The steered front wheel of a sweeping robot runs in a welded fork. You design the piece that joins its two cheeks to the steering spindle.

Heights are from the ground; the spindle's axis is the middle.
- Cheeks: 6 mm steel plates, inner faces 46 to each side. Their top edges lie at 282 and are 62 long, fore and aft.
- Spindle: steel, its lower end 30 mm in diameter, with a 40 mm shoulder whose height can be set to suit you.
- Tyre: top at 270. Bearing housing: underside at 313. Both need clearance.

Loads: 3,000 N upward from the wheel in a jolt, shared by the cheeks. At a kerb, 1,240 N rearward at the axle, 147 below the cheeks' tops. Steering adds 120 N m at most. Wet and gritty. 300 a year.

A flat plate is enough, laser cut from 10 mm S235, which welds well to cheeks and spindle.

In a jolt each cheek pushes up with 1,500 N, 29 mm outside the spindle's shoulder: 1,500 × 29 / (70 × 10² / 6) = 37 MPa. The kerb is the harder case. 1,240 N at 152 mm below the plate's middle makes 188 N m, half through each cheek. It twists the 70 × 10 mm section to about 45 MPa in shear, so 10 mm leaves a good margin for the welds.

The plate is 70 by 116 mm. That is 4 mm more than the cheeks at front and back and 6 mm beyond their outer faces, which gives the weld beads a ledge. The 30.2 mm hole centres the spindle's end, which is then welded in. The underside stays 12 mm above the tyre. Corners are rounded at 5, and the fork is powder coated after welding.

The part in CadQuery (millimetres):

```python
"""Fork crown. X points forward; the origin lies on the spindle's axis at the plate's underside, 282 above the ground."""

import cadquery as cq

PLATE = 6  # thickness of the cheeks, and width of the ledge outside them
FORK_HALF = 46
CROWN_T = 10
CROWN_LONG = 70

result = (
    cq.Workplane("XY")
    .box(CROWN_LONG, 2 * (FORK_HALF + 2 * PLATE), CROWN_T, centered=(True, True, False))
    .edges("|Z")
    .fillet(5)
    .faces(">Z")
    .workplane(origin=(0, 0, CROWN_T))
    .hole(30.2)
)
```
